This is the half of a toy robot's left leg that faces the body, 200,000 a year; it meets the other half on the leg's middle plane, where two 2.6 mm screws from this side and one from the other join them. Measured from that plane at the hip axis, the torso's flank is 9.5 mm inboard; through it come a 3 mm rod on the axis, a driving lever's oblong boss (6.06 mm wide, centres 5 mm apart upward, ending 6.1 mm from the plane) that rocks the leg 10° each way, a second 3 mm rod 7 mm behind, and a 5.8 x 4.5 mm plug ahead of the axis. The rear rod carries a 3 mm thick link, which runs down the middle plane to the shoe; its 5.1 mm hub ends 8.6 mm inboard of the plane, and shifts 1.2 mm up and down in the leg. The ankle is 56 mm below, where the shoe's side, with a 5.1 mm hole, is 22.3 mm from the plane and presses with 25 N, and a 7 mm spring of 9 N, 10 mm ahead of the ankle, pushes up at 22 mm above it. A 19 mm disc with a 2.2 mm peg is cemented over the ankle, 25.5 mm inboard of the plane and leaning 6°.

It is skin and mechanism at once, so I mould it in white ABS with 1.6 mm walls, all features drawn square to the middle plane.

The hip's inner face is flat, 8.6 mm from the plane, which leaves 0.9 mm to the torso. A pocket 2.5 mm deep takes the lever's boss on its flanks, so the screw through its floor only holds it in. The floor has a clearance hole for the rod too. Beside the pocket are a slot long enough for the link's shift, and a 4.9 x 6.3 mm window for the plug. Below the hip the wall slopes inboard.

At the ankle a 5 mm peg enters the shoe. With 25 N acting 2.5 mm from its root it sees about 5 MPa. A gusseted shelf carries this half's share of the spring, and a notched rib under it keeps the spring upright. Two wells take the shin's screws.

The model, in build123d:

```python
"""Left leg inner. The origin is on the leg's middle plane, on the floor under the hip axis, which lies at z = 76; the body is toward -x, the front toward -y.
KEY_END_X and half of ROD_LENGTH count from the robot's middle, which is LEG_X inboard of that plane."""

import math
from bisect import bisect
from functools import cache
from itertools import accumulate
from build123d import *

WALL = 1.6
RIB = 1.1
DRAFT = 1  # degrees
BORE_DRAFT = 0.6  # degrees, on bosses, ribs and wells
PLAY = 0.2  # running fits between mouldings, on the diameter; all are greased
CEMENT = 0.05  # bond line
OUTER, INNER = 1, -1
SHELL_SCREW = dict(d=2.6, length=8, head=4.9, high=2.1, pilot=2, clear=2.9, boss=5.2)
SMALL_SCREW = dict(d=2.2, length=6.5, head=4.2, high=1.8, pilot=1.7, clear=2.5, boss=4.4)
WELL, WELL_WALL, WELL_FLOOR = 5.4, 1.1, 1.4  # wall and floor
SPIGOT, SPIGOT_H = 4.2, 1.2  # on each shell boss, locates the two halves
LEG_X = 37.5
HIP_Z, ANKLE_Z = 76, 20
LEVEL_Y = 7  # the levelling link lies this far behind hip and ankle
HIP_AXIS = (0, HIP_Z)
ROD_D = 3
ROD_LENGTH = 88
KEY_W, KEY_Z, KEY_END_X = 6, 5, 31.4  # the lever's boss that keys into the leg
ANKLE_PEG, ANKLE_FACE, ANKLE_IN = 5, 22.3, 17.6
SEATED = 0.14  # the bores of hip, ankle and link lie so far off their pins, the way that the spring seats them: their play, and a part of the linkage's give
LINK_T = 3
LINK_HUB = 5.2
LINK_GUIDE_Z = 52
ANKLE_SPRING = dict(wire=0.7, outer=7, coils=8, free=27, fitted=19.5)  # 9 N
SPRING_Y, SPRING_Z, SPRING_GUIDE = -10, 22.5, 3  # its foot; a notched rib guides it so far under its shelf
SHELF_Z, SHELF_W = SPRING_Z + ANKLE_SPRING["fitted"], 10
FLARE = [(3, -35, 35, 25.7, 3.5), (20, -31, 31.5, 25.3, 3.2), (31, -26.8, 29, 23.2, 2.9), (40, -23, 25, 19.8, 2.6), (48, -17.5, 18.5, 15.3, 2.5), (54, -12.5, 13, 11.3, 2.5)]
KNEE = [(45.5, -14.5, 15, 12.6, 2.6), (50, -16.2, 16.7, 14.6, 2.6), (56, -16.2, 16.7, 15.3, 2.6), (61, -15, 15.3, 14, 2.6), (66, -11, 11, 10.2, 2.5)]
KNUCKLE = [(58, -12.5, 12.5, 12, 2.4), (65, -12.8, 12.8, 12.4, 2.4), (70, -13.5, 13.5, 13.7, 2.3), (86.8, -13.6, 13.6, 13.9, 2.2)]
KNUCKLE_DOME, KNUCKLE_FLAT, KNUCKLE_INNER = 13.3, 8.6, (12, 14, 20, 21)
KNEE_SLOPE = ((61.5, KNUCKLE_FLAT), (56, 16))  # z, width: the inner half clears the belly
SIDE_PLATE = [(-40, 33), (-26.5, 32.3), (-23.5, 28), (-14.5, 8), (-12, 6), (11, 6), (13.5, 8), (15.5, 18), (20, 27), (27, 35.5), (40, 37), (40, 95), (-40, 95)]  # y, z
CUFF = [(-36, 47), (-22, 42.5), (-17.5, 31), (-11.5, 10), (10.5, 10), (12.5, 19), (17, 29), (24, 39), (36, 45), (42, 20), (30, -4), (-36, -4)]
CUFF_RISE = 0.7
SHIN_PANEL = [(-10.5, 31), (10.5, 31), (5, 49), (-5, 49)]
KNEE_PAD = [(-9, 51.5), (9, 51.5), (9, 60), (6, 62), (-6, 62), (-9, 60)]
VENTS = [(-15.5, 41.5, 5, 18), (-14.5, 36.5, 4.4, 18), (16, 43.5, 1.8, -15), (15, 39, 2.6, -15), (13.5, 34.5, 3.2, -15)]  # y, z, long, slant
KNUCKLE_SCREW = (-14.2, 79)
SHIN_SCREWS = [(-18, 39), (18.5, 39)]
DISC_D = 19
DISC_X = 25.5
DISC_TILT = 6
DISC_PEG = 2.2
WIRE_HOLE = (-9.5, -4.6, 73.3, 79.6)  # y from and to, z from and to; the foot motor's plug passes


def along(at, way, distance):
    return Vector(at) + Vector(way) * distance


def peg(at, way, d, length, draft=0.0):
    """A round pin of diameter d at its start; it narrows by the draft, or widens if that is negative."""
    plane = Plane(origin=at, z_dir=way)
    if not draft:
        return Solid.make_cylinder(d / 2, length, plane)
    return Solid.make_cone(d / 2, d / 2 - length * math.tan(math.radians(draft)), length, plane)


def corners(u0, u1, v0, v1):
    return [(u0, v0), (u1, v0), (u1, v1), (u0, v1)]


def grown(points, by):
    """The closed outline moved outward."""
    turn = math.copysign(1, sum(a[0] * b[1] - a[1] * b[0] for a, b in zip(points, points[1:] + points[:1])))
    out = []
    for a, p, b in zip(points[-1:] + points, points, points[1:] + points[:1]):
        s, t = (Vector(p) - Vector(a)).normalized(), (Vector(b) - Vector(p)).normalized()
        move = (s + t) * (turn * by / (1 + s.dot(t)))
        out.append((p[0] + move.Y, p[1] - move.X))
    return out


def outline(points, plane, level, smooth=False):
    spots = [plane.from_local_coords((u, v, level)) for u, v in points]
    return Wire([Edge.make_spline(spots, periodic=True)]) if smooth else Wire.make_polygon(spots)


def prism(points, plane, start, end, draft=0.0, grow=0.0, smooth=False):
    """An outline on the plane, drawn out from start to end; it narrows by the draft on the way."""
    first = outline(grown(points, grow), plane, start, smooth)
    if not draft:
        return Solid.extrude(Face(first), plane.z_dir * (end - start))
    last = grown(points, grow - abs(end - start) * math.tan(math.radians(draft)))
    if smooth:
        return Solid.make_loft([first, outline(last, plane, end, smooth)], ruled=True)
    low, high = ([plane.from_local_coords((u, v, w)) for u, v in ring] for ring, w in ((grown(points, grow), start), (last, end)))
    sides = [Face(Wire.make_polygon([low[k - 1], low[k], high[k], high[k - 1]])) for k in range(len(low))]
    return Solid(Shell([Face(first), Face(Wire.make_polygon(high)), *sides])).fix()


def drawn(sketch, plane, start, end, draft=0.0):
    """A sketch of lines and arcs on the plane, drawn out from start to end; it narrows by the draft."""
    face = (plane.offset(start) * sketch.face())
    way = plane.z_dir * (end - start)
    if face.normal_at().dot(way) < 0:
        face = -face
    return Solid.extrude_taper(face, way, draft) if draft else Solid.extrude(face, way)


def rounded(u0, u1, v0, v1, radius):
    with BuildSketch() as shape:
        with Locations(((u0 + u1) / 2, (v0 + v1) / 2)):
            RectangleRounded(u1 - u0, v1 - v0, radius)
    return shape.sketch


def slot(a, b, width):
    with BuildSketch() as shape:
        SlotCenterPoint(((a[0] + b[0]) / 2, (a[1] + b[1]) / 2), b, width)
    return shape.sketch


def turned(points, axis=Axis.Z):
    """A solid of revolution from a closed outline of (radius, place along the axis)."""
    plane = Plane(origin=axis.position, z_dir=axis.direction)
    return Solid.revolve(Face(Wire.make_polygon([plane.from_local_coords((r, 0, w)) for r, w in points])), 360, axis)


def section(row, place, past, lean, steps=14):
    """Half of a superellipse that stands on the seam and leans in from it for draft."""
    u, v0, v1, high, n0, n1 = row
    mid, half, high = (v0 + v1) / 2, (v1 - v0) / 2, high + past
    lean = min(lean * high, 0.5 * half)
    fine = []
    for k in range(401):
        t, power = k * math.pi / 400, 2 / (n1 if k < 200 else n0)
        rise = math.sin(t) ** power if 0 < k < 400 else 0
        fine.append((mid + (half - lean * rise) * math.copysign(abs(math.cos(t)) ** power, math.cos(t)), high * rise - past))
    run = [0, *accumulate(math.dist(a, b) for a, b in zip(fine, fine[1:]))]
    points = [fine[0]]
    for k in range(1, steps):
        i = bisect(run, s := run[-1] * k / steps) - 1
        points.append([a + (b - a) * (s - run[i]) / (run[i + 1] - run[i]) for a, b in zip(fine[i], fine[i + 1])])
    points = [place(u, v, w) for v, w in (*points, fine[-1])]
    ways = [(place(u, -lean, way * high) - place(u, 0, 0)).normalized() * (run[-1] / steps) for way in (1, -1)]
    return Wire([Edge.make_spline(points, ways, parameters=list(range(steps + 1)), scale=False)])


def laid(rows, grow, ends, count):
    """The rows moved out by grow, with their ends closed, at even steps on curves that never overshoot.
    An end is (depth, fullness) of its dome, or None if it is cut square."""
    rows = [[*r[:4], *(r[4] if isinstance(r[4], tuple) else (r[4], r[4]))] for r in rows]
    for k, way, end in ((0, 1, ends[0]), (-1, -1, ends[1])):
        rows[k][0] += way * end[0] if end else 0
    near = [(rows[max(k - 1, 0)], rows[min(k + 1, len(rows) - 1)]) for k in range(len(rows))]
    rows = [[r[0], *(r[i] + way * grow * math.hypot(1, (b[i] - a[i]) / (b[0] - a[0])) for i, way in ((1, -1), (2, 1), (3, 1))), *r[4:]] for r, (a, b) in zip(rows, near)]
    for way, end in ((1, ends[0]), (-1, ends[1])):
        if end:
            (u, v0, v1, high, *full), rest = (rows[0], rows) if way > 0 else (rows[-1], rows[::-1])
            mid, depth = (v0 + v1) / 2, end[0] + grow
            dome = [[u - way * depth * (1 - f ** end[1]) ** (1 / end[1]), mid + (v0 - mid) * f, mid + (v1 - mid) * f, high * f, *full] for f in (0.16, 0.3, 0.45, 0.6, 0.72, 0.82, 0.9, 0.96)]
            rows = (dome + rest)[::way]
    steps = [math.hypot(b[0] - a[0], max(abs(q - p) for p, q in zip(a[1:3], b[1:3]))) for a, b in zip(rows, rows[1:])]
    rates = [[(q - p) / h for p, q in zip(a, b)] for a, b, h in zip(rows, rows[1:], steps)]
    slopes = [rates[0], *([2 * p * q / (p + q) if p * q > 0 else 0 for p, q in zip(a, b)] for a, b in zip(rates, rates[1:])), rates[-1]]
    out = []
    for i in range(count):
        s, k = i * sum(steps) / (count - 1), 0
        while k < len(steps) - 1 and s > steps[k]:
            s, k = s - steps[k], k + 1
        t, h = s / steps[k], steps[k]
        out.append([(1 + 2 * t) * (1 - t) ** 2 * a + t * (1 - t) ** 2 * h * p + t * t * (3 - 2 * t) * b + t * t * (t - 1) * h * q
                    for a, b, p, q in zip(rows[k], rows[k + 1], slopes[k], slopes[k + 1])])
    return out


def hull(rows, place, grow=0.0, ends=(None, None), past=1.5, count=16):
    """One side of a sculpted body, lofted through its rows and grown by so much. It reaches a little past its seam."""
    rows, past = laid(rows, grow, ends, count), past - grow / 8
    near = [(rows[max(k - 1, 0)], rows[min(k + 1, len(rows) - 1)]) for k in range(len(rows))]
    steep = [min(math.hypot(1, max(abs(b[1] - a[1]), abs(b[2] - a[2])) / (b[0] - a[0])), 4) for a, b in near]
    skin = Shell.make_loft([section(r, place, past, math.tan(math.radians(DRAFT)) * s) for r, s in zip(rows, steep)]).face()
    edges = skin.edges().sort_by(lambda e: (e @ 0.5).dot(place(0, 0, 1) - place(0, 0, 0)))
    chords = [Edge.make_line(e @ 0, e @ 1) for e in edges[2:]]
    return Solid(Shell([skin, Face(Wire([*edges[:2], *chords])), *(Face(Wire([e, chord])) for e, chord in zip(edges[2:], chords))])).fix()


def surface(shape, at, way):
    """Where a line that comes in against this way first meets the shape."""
    return max((p for p, _ in shape.find_intersection_points(Axis(at, way))), key=lambda p: p.dot(Vector(way)))


def solid(shape):
    return max(shape.solids(), key=lambda s: s.volume)


def common(shape, *others):
    for other in others:
        shape = Compound((shape & other).solids())
    return shape


def beyond(plane, level, way):
    """All that lies on one side of a level over the plane."""
    return prism(corners(-300, 300, -300, 300), plane, level, level + way * 300)


def on_x(axis, x):
    return Vector(x, *axis)


def x_peg(axis, start, end, d, draft=0.0):
    """A pin along x through (y, z)."""
    return peg(on_x(axis, start), (math.copysign(1, end - start), 0, 0), d, abs(end - start), draft)


def boss(at, way, screw=SHELL_SCREW, length=45):
    return peg(at, way, screw["boss"], length, -BORE_DRAFT)


def spigot(at, way):
    return peg(along(at, way, 0.5), -Vector(way), SPIGOT, SPIGOT_H + 0.5)


def pilot(at, way, depth, screw=SHELL_SCREW):
    return peg(along(at, way, -2), way, screw["pilot"] + 0.05, depth + 2, BORE_DRAFT)


def depth_to(room, at, way):
    """How deep a pilot hole may go: nearly to the wall."""
    return min((surface(room, at, way) - Vector(at)).length - 0.5, 19)


def well_tube(at, way, length=45):
    return peg(at, -Vector(way), WELL + 2 * WELL_WALL, length, -BORE_DRAFT)


def well_bore(at, way, length=45):
    seat, back = SPIGOT_H + WELL_FLOOR, SHELL_SCREW["clear"] / 2
    socket, flare_out = (SPIGOT + PLAY) / 2, length * math.tan(math.radians(BORE_DRAFT))
    return turned([(0, -1), (socket, -1), (socket, SPIGOT_H), (back, SPIGOT_H), (back, seat), (WELL / 2, seat), (WELL / 2 + flare_out, length), (0, length)], Axis(at, -Vector(way)))


def leg_place(half):
    return lambda z, y, width: Vector(half * width, y, z)


@cache
def flare(half, grow):
    return hull([(FLARE[0][0] + grow / 2, *FLARE[0][1:]), *FLARE[1:]], leg_place(half), grow, past=1, count=12)


@cache
def knee(half, grow):
    return hull(KNEE, leg_place(half), grow, past=0.9, count=11)


@cache
def leg_body(half, grow):
    """One half of the left leg: flare, knee band and hip knuckle."""
    rows = KNUCKLE if half == OUTER else [(*row[:3], width, row[4]) for row, width in zip(KNUCKLE, KNUCKLE_INNER)]
    with BuildPart() as leg:
        add(flare(half, grow))
        add(knee(half, grow))
        add(hull(rows, leg_place(half), grow, (None, (KNUCKLE_DOME, 2)), past=0.8))
        if half == INNER:
            (z0, w0), (z1, w1) = KNEE_SLOPE
            add(prism([(-w0, 100), (-w0, z0), (-w1, z1), (-30, z1), (-30, 100)], Plane.XZ, -30, 30, grow=-grow), mode=Mode.SUBTRACT)
    return leg.part


@cache
def leg_skin(half):
    with BuildPart() as leg:
        add(leg_body(half, 0))
        add(common(prism(CUFF, Plane.YZ, -half * 3, half * 30), flare(half, CUFF_RISE)))
        if half == OUTER:
            add(common(prism(SHIN_PANEL, Plane.YZ, 8, 30), flare(half, 0.5)))
            add(common(prism(KNEE_PAD, Plane.YZ, 5, 30), knee(half, 0.6)))
    return leg.part


UP = (0, 0, 1)


def leg_screws(half):
    """Seam points and ways of the screws whose wells, and whose bosses, lie in this half of the left leg."""
    knuckle, shin = [((0, *KNUCKLE_SCREW), (-1, 0, 0))], [((0, *spot), (1, 0, 0)) for spot in SHIN_SCREWS]
    return (knuckle, shin) if half == OUTER else (shin, knuckle)


def side_plate(half, grow=0.0):
    """What is kept of the flare: it arches over toe and heel, and reaches down beside the shoe."""
    return prism(SIDE_PLATE, Plane.YZ, -half * 3, half * 35, -BORE_DRAFT, grow - 0.2)


def disc_plane(half, lift=0.0):
    tilt = math.radians(DISC_TILT)
    return Plane((half * DISC_X, 0, ANKLE_Z), (0, half, 0), (half * math.cos(tilt), 0, math.sin(tilt))).offset(lift)


def key_pocket(grow=0.0):
    return drawn(slot((0, HIP_Z), (0, HIP_Z + KEY_Z), KEY_W + 0.15 + 2 * grow), Plane.YZ, -KNUCKLE_FLAT - 1, KEY_END_X - LEG_X + grow, BORE_DRAFT)


def knuckle_lug(half):
    y, z = KNUCKLE_SCREW
    wide, long = (WELL + 2, SPIGOT_H + WELL_FLOOR) if half == OUTER else (6.4, KNUCKLE_FLAT - 0.3)
    return drawn(slot((y + 4, z - 1.5), (y, z), wide), Plane.YZ, -half * 0.5, half * long, DRAFT)


def spring_seat(half):
    """The shelf that the ankle's spring bears on, its gusset, and a notched rib that guides the spring."""
    def rib(y0, y1, z0, z1):
        return prism(corners(y0, y1, z0, z1), Plane.YZ, 0, half * 26, -BORE_DRAFT)
    front, rear, guide = SPRING_Y - SHELF_W / 2 - 1, SPRING_Y + SHELF_W / 2, SHELF_Z - SPRING_GUIDE
    notch = peg((0, SPRING_Y, guide - 3), UP, ANKLE_SPRING["outer"] + 2 * PLAY, 4)
    return [rib(front, rear, SHELF_Z + 0.03, SHELF_Z + RIB), rib(SPRING_Y - RIB / 2, SPRING_Y + RIB / 2, SHELF_Z + 0.5, SHELF_Z + 5), rib(front, rear, guide - RIB, guide) - notch]


def link_slot(grow=0.0):
    """The link's hub lies in it, flush with the knuckle's inner face, so that the rear rod finds the eye."""
    y = LEVEL_Y - 0.05
    return slot((y, HIP_Z - 1.3), (y, HIP_Z + 1.3), LINK_HUB + 2 * PLAY + 2 * grow)


def wire_hole(grow=0.0):
    y0, y1, z0, z1 = WIRE_HOLE
    return rounded(y0 - grow, y1 + grow, z0 - grow, z1 + grow, 0.5)


@cache
def leg_half(half):
    wells, bosses = leg_screws(half)
    ankle, out = (0, ANKLE_Z), (half, 0, 0)
    with BuildPart() as room:
        add(leg_body(half, -WALL))
        add([*(well_tube(*screw) for screw in wells), *(boss(*screw) for screw in bosses)], mode=Mode.SUBTRACT)
        add([x_peg(ankle, half * ANKLE_IN, half * 28, ANKLE_PEG - 0.05, -BORE_DRAFT), x_peg(ankle, half * (ANKLE_FACE + PLAY), half * 28, ANKLE_PEG + 2.4)], mode=Mode.SUBTRACT)
        add(x_peg((LEVEL_Y, LINK_GUIDE_Z), half * (LINK_T / 2 + PLAY), half * 18, 2.8, -BORE_DRAFT), mode=Mode.SUBTRACT)  # guides the levelling link
        add(spring_seat(half), mode=Mode.SUBTRACT)
        add(x_peg(HIP_AXIS, 0.5, 16, ROD_D + 2.4, -BORE_DRAFT) if half == OUTER else key_pocket(1.3), mode=Mode.SUBTRACT)
    with BuildPart() as leg:
        add(leg_skin(half))
        add(knuckle_lug(half))
        add(x_peg(ankle, half * 20, half * 30, DISC_D - 0.4) - beyond(disc_plane(half), 0, 1))
        add(room.part, mode=Mode.SUBTRACT)
        add(side_plate(half), mode=Mode.INTERSECT)
        add(beyond(Plane.YZ, 0, -half), mode=Mode.SUBTRACT)
        add([spigot(*screw) for screw in bosses])
        add([pilot(at, way, depth_to(flare(half, -WALL), at, way) - 1 if half == OUTER else KNUCKLE_FLAT - 1.6) for at, way in bosses], mode=Mode.SUBTRACT)
        add([well_bore(*screw) for screw in wells], mode=Mode.SUBTRACT)
        add(x_peg(ankle, half * (DISC_X - 4.5), half * 30, DISC_PEG + CEMENT, -BORE_DRAFT), mode=Mode.SUBTRACT)
        if half == OUTER:
            add([x_peg((0, HIP_Z - SEATED), 0, ROD_LENGTH / 2 - LEG_X + 1, ROD_D + 0.34, BORE_DRAFT), x_peg((0, HIP_Z - SEATED), 0.4, 1, ROD_D + 1.3, 45)], mode=Mode.SUBTRACT)
            with BuildSketch(Plane.YZ.offset(13)):
                for y, z, long, slant in VENTS:
                    with Locations((y, z)):
                        SlotOverall(long, 1.4, rotation=slant)
            add(common(extrude(amount=15, mode=Mode.PRIVATE), leg_body(half, 1.2)) - flare(half, -0.5), mode=Mode.SUBTRACT)
        else:  # for the lever and its screw, the two rods and the foot's wires
            add(key_pocket(), mode=Mode.SUBTRACT)
            with BuildSketch(Plane.YZ.offset(-KNUCKLE_FLAT - 1)):
                with Locations(HIP_AXIS):
                    Circle(ROD_D / 2 + PLAY)
                with Locations((0, HIP_Z + KEY_Z)):
                    Circle(SMALL_SCREW["clear"] / 2)
                add([link_slot(), wire_hole()])
            extrude(amount=5.5, mode=Mode.SUBTRACT)
    return solid(leg.part)


result = leg_half(INNER)
```
